A small post stands in the middle of each clear hand of a toy robot. It holds a round lamp board at one end and is screwed at the other to the dome's tip, which carries both.

- Board: 1 mm thick, with a 2.6 mm hole, screwed to the post's foot. The lamps stand round the post, so it should be slim: at most 8 mm.
- Dome: a socket of 5.8 mm, 1 mm deep, with its floor 22.6 mm from the board's face. That floor is 1.5 mm thick and has a screw hole.
- Both screws are 2.3 x 8 mm tapping screws for plastic.
- It sits in plain view. The pull on the dome goes into the cuff, so the post carries only the board.
- 400,000 a year.

With so little load the post is just a moulded ABS pin, coloured right through and ready to fit. Its length is the 22.6 mm between board and dome.

It tapers by half a degree a side, from 6 mm at the foot to 5.6 mm at the tip. That releases it from the mould, leaves 0.2 mm of play in the 5.8 mm socket and shows which end is which.

Each end has a 1.8 mm pilot hole, 10 mm deep. The screws reach 7 mm in through the board and 6.5 mm in through the dome, so neither touches bottom. Between the holes 2.6 mm stays solid, and about 2 mm of wall surrounds each pilot hole. Core pins from both ends form the holes, and the gate is at the foot.

CAD program (build123d, mm):

```python
"""Lamp post. Carries the hand's board inside the dome; a screw goes into each end."""

import math
from build123d import *

def tan(angle):
    return math.tan(math.radians(angle))


PILOT = 1.8
POST_D, POST_FOOT, POST_TOP = 5.6, -5.6, 17


def peg(d, z0, z1, draft=0.5):
    """A round peg, or the pin that cores a hole: d across at z0, narrowing toward z1 by the draft."""
    at, long = Plane((0, 0, z0), x_dir=(1, 0, 0), z_dir=(0, 0, z1 - z0)), abs(z1 - z0)
    return Solid.make_cone(d / 2, d / 2 - long * tan(draft), long, at) if draft else Solid.make_cylinder(d / 2, long, at)


long = POST_TOP - POST_FOOT
with BuildPart() as part:
    add(peg(POST_D + 0.4, 0, long))
    add([peg(PILOT, 0, 10), peg(PILOT, long, long - 10)], mode=Mode.SUBTRACT)

result = part.part
```
